In a toy's head a cam opens the jaw and a light spring shuts it, and this piece passes both forces to the jaw, yet must yield by 12° when a child shuts the mouth against the cam. Datum is the jaw's pivot on the head's middle plane, with the jaw fully open: the cam's shaft is 1.5 mm behind and 20.7 mm above, its 8.1 mm radius disc has 4.25 mm of throw and spans 6.3 to 11.6 mm to the left, and the spring, pulling 2 N, hooks to a pin 16.5 mm behind, 14.5 mm above and 8.8 mm to the right. The jaw offers a bed for a cross axle 24.5 mm forward and 23.3 mm below, between ribs 22.6 and 31.9 mm forward, and a floor behind it; a liner over the bed, its underside 21.3 mm below the pivot and slotted for the fingers, keeps the axle down; the palate has a slot on each side, 6.6 to 11 mm from the middle and 7.3 to 23 mm forward. One goes in each of 100,000 toys a year.

Cam and spring are on opposite sides, so the piece is a fork: a 3.5 mm cross axle with two fingers, 3 by 4 mm, that rise through the palate's slots. The left one is taller and rides on the cam. The right one ends lower, in a 2 mm pin for the spring, with a barb that keeps the loop on.

The spring pulls 29 mm from the axle, about 58 N mm, and the cam pushes back with some 47. The difference keeps the fork's heels on the jaw's floor, so fork and jaw move as one. When a hand shuts the jaw, the cam's push grows and the fork tips forward instead of breaking.

The spring's torque must cross from one finger to the other. A plate along the axle, reaching forward almost to the rib, stiffens it against twist, as a thin axle alone would cost some of the opening.

Acetal slides on the greased cam and springs back; it is moulded in one piece.

The model, in FreeCAD:

```python
"""Jaw fork. x is to the toy's left, y rearward, z up; the jaw's pivot is at y 64.5, z 145.5. The cam and the spring work on its fingers, and the spring keeps its heels on the jaw's floor. A hand that shuts the jaw against the cam only tips it forward."""

import math
import FreeCAD as App
import Part
from FreeCAD import Vector

WALL = 2
DRAFT = 1
LOWER_JAW = [
    [(0, 8.5, 116), (17, 12, 116), (20, 19, 116), (20.5, 27, 116), (19, 32, 116), (15, 35, 116), (0, 35, 116)],
    [(0, 6, 117.5), (21.6, 9.8, 118), (26.5, 18, 119), (28.8, 32, 121), (29, 50, 126), (27.5, 68, 134), (0, 68, 128)],
    [(0, -14, 146), (23, -9, 146), (30, 8, 146), (32.3, 30, 146), (31.8, 52, 146), (29.5, 72, 146), (0, 72, 146)]]
LINER = [(0, 121.5), (54, 127.2)]  # its upper face
LINER_RIBS = (16, 32)  # they stand on the jaw's floor
FINGER_X, FINGER_Y, FINGER_TOP = (7.3, 10.3), (50, 54), {1: 172.5, -1: 153.8}  # the left one rides on the cam, the right one takes the spring
FORK_AT = (40, 122.2)
FORK_D = 3.5
FORK_PLATE, FORK_FOOT_TOP = (LINER_RIBS[1] + 0.75, 123), 125.2  # the nose of a plate on the axle, and the height of the feet there: they carry the spring's torque to the cam's finger
HOOK_D, HOOKS, HOOK_BARB = 2, [(52, 154), (81, 160)], 1.1  # the pins for the loops of the jaw spring: first the fork's, which is barbed, then the palate's


def poles(points, spots):
    """The poles of the Bezier curve that passes through the points at those parameters."""
    n, points = len(points) - 1, list(points)
    rows = [[math.comb(n, k) * t ** k * (1 - t) ** (n - k) for k in range(n + 1)] for t in spots]
    for i in range(n + 1):
        for j in range(n + 1):
            if j != i:
                f = rows[j][i] / rows[i][i]
                rows[j], points[j] = [a - f * b for a, b in zip(rows[j], rows[i])], points[j] - points[i] * f
    return [p * (1 / rows[i][i]) for i, p in enumerate(points)]


def spacing(lines):
    """Parameters from 0 to 1 that suit all these lines of points."""
    steps = [sum((line[k + 1] - line[k]).Length for line in lines) for k in range(len(lines[0]) - 1)]
    return [sum(steps[:k]) / sum(steps) for k in range(len(steps) + 1)]


def bezier_edge(points):
    curve = Part.BezierCurve()
    curve.setPoles(points)
    return curve.toShape()


def bezier_face(net):
    surface = Part.BezierSurface()
    surface.increase(len(net) - 1, len(net[0]) - 1)
    for i, line in enumerate(net, 1):
        for j, p in enumerate(line, 1):
            surface.setPole(i, j, p)
    return surface.toShape()


def facets(net, corners, creases):
    """The curved facets through a net of points, and the normals that meet at each point."""
    n, stops = len(net[0]), [0, *creases, len(net) - 1]
    faces, rims, normals = [], ([], []), {}
    for a, b in zip(corners, [*corners[1:], corners[0] + n]):
        columns = [k % n for k in range(a, b + 1)]
        across = spacing([[ring[k] for k in columns] for ring in net])
        curves = [poles([ring[k] for k in columns], across) for ring in net]
        rims[0].append(bezier_edge(curves[0]))
        rims[1].append(bezier_edge(curves[-1]))
        for low, high in zip(stops, stops[1:]):
            along = spacing(list(zip(*net[low:high + 1])))
            faces.append(bezier_face([poles(line, along) for line in zip(*curves[low:high + 1])]))
            for k, u in zip(columns, across):
                for i, v in enumerate(along, low):
                    normals.setdefault((i, k), []).append(faces[-1].normalAt(u, v))
    return faces + [Part.Face(Part.Wire(rim)) for rim in rims], normals


def pod(rings, corners, creases, wall, opens=()):
    """The room inside a pod through rings of points, smooth but for the corners round a ring and the rings that are creases; the first and last ring are level.
    It reaches the ends named in opens (0, -1)."""
    net = [[Vector(*p) for p in ring] for ring in rings]
    normals = facets(net, corners, creases)[1]
    middles = [sum(ring, Vector()) * (1 / len(ring)) for ring in net]
    inward = math.copysign(1, sum(ways[0].dot(middles[i] - net[i][k]) for (i, k), ways in normals.items()))
    for (i, k), ways in normals.items():
        ways, moved = [w * inward for w in ways], Vector()
        frees = ways
        for end, up in ((0, Vector(0, 0, 1)), (-1, Vector(0, 0, -1))):
            if i == end % len(net):  # a point of a flat end moves within that end
                moved = up * (0 if end in opens else wall)
                frees = [Vector(w.x, w.y, 0) for w in ways]
        for _ in range(12):
            moved = moved + sum((free * (wall - w.dot(moved)) for w, free in zip(ways, frees)), Vector()) * (1 / len(ways))
        net[i][k] = net[i][k] + moved
    shell = Part.makeShell(facets(net, corners, creases)[0])
    shell.sewShape()
    solid = Part.makeSolid(shell)
    if solid.Volume < 0:
        solid.reverse()
    return solid


def whole(half):
    """A ring from its left half."""
    return [*half, *((-x, y, z) for x, y, z in half[::-1] if x)]


def prism(points, start, end):
    """The outline, in y and z, drawn along x from start to end."""
    corners = [Vector(start, *p) for p in points]
    return Part.Face(Part.makePolygon(corners + corners[:1])).extrude(Vector(end - start, 0, 0))


def oblong(xs, ys, z, by):
    """A level rectangle, smaller by so much all round."""
    (x0, x1), (y0, y1) = xs, ys
    corners = [Vector(x0 + by, y0 + by, z), Vector(x1 - by, y0 + by, z), Vector(x1 - by, y1 - by, z), Vector(x0 + by, y1 - by, z)]
    return Part.makePolygon(corners + corners[:1])


def slab(xs, ys, start, end, wall=0, draft=DRAFT):
    """The rectangle, less wall all round, drawn up from start, where it has its size, to end."""
    lean = (end - start) * math.tan(math.radians(draft))
    return Part.makeLoft([oblong(xs, ys, start, wall), oblong(xs, ys, end, wall + lean)], True, True)


def hook_pin(at, top):
    start = at[1] - 0.7
    high = top - start
    return Part.makeCone(HOOK_D / 2, HOOK_D / 2 - high * math.tan(math.radians(DRAFT)), high, Vector(-sum(FINGER_X) / 2, at[0], start))


(y, z), r, (front, rear), top = FORK_AT, FORK_D / 2, FINGER_Y, LINER[1][1]
foot = [(y - 1.2, FORK_FOOT_TOP), (y - 1.5, z), (y + 0.6, z - r + 0.3), (front - 3, z + 0.9), (front - 2, z), (rear + 0.1, z), (rear + 0.1, top), (front + 0.2, top + 2)]
nose, nose_top = FORK_PLATE
plate = [(nose, z), (nose + 0.2, z - r + 0.05), (y, z - r + 0.05), (y, z + r - 0.05), (nose + 0.1, nose_top)]

jaw_room = pod([whole(ring) for ring in LOWER_JAW], (1, 5, 7, 11), (1,), WALL + 0.02, (-1,))
left_foot = prism(foot, 0, 12).common(slab(FINGER_X, (y - 5, rear), z - r, 135, -0.1, 0.6)).common(jaw_room)
half_width = FINGER_X[1] + 0.15
axle = Part.makeCylinder(r, 2 * half_width, Vector(-half_width, y, z), Vector(1, 0, 0))
parts = [left_foot, left_foot.mirror(Vector(0, 0, 0), Vector(1, 0, 0)), prism(plate, -half_width, half_width)]
for side, high in FINGER_TOP.items():
    parts.append(slab(sorted(side * x for x in FINGER_X), FINGER_Y, top - 1.2, high, draft=0.6))

(hook_y, hook_z), x = HOOKS[0], -sum(FINGER_X) / 2
parts.append(hook_pin(HOOKS[0], hook_z + 2.2))
a, b, c, d, e = [Vector(px, py, hook_z + 1) for px, py in (
    (x + 0.9, hook_y), (x - 0.9, hook_y), (x - 0.9, hook_y - HOOK_BARB), (x, hook_y - HOOK_BARB - 0.9), (x + 0.9, hook_y - HOOK_BARB))]
barb = Part.Wire([Part.makeLine(a, b), Part.makeLine(b, c), Part.Arc(c, d, e).toShape(), Part.makeLine(e, a)])
parts.append(Part.Face(barb).extrude(Vector(0, 0, 1.2)))

result = axle.multiFuse(parts).removeSplitter()
Part.show(result)
```
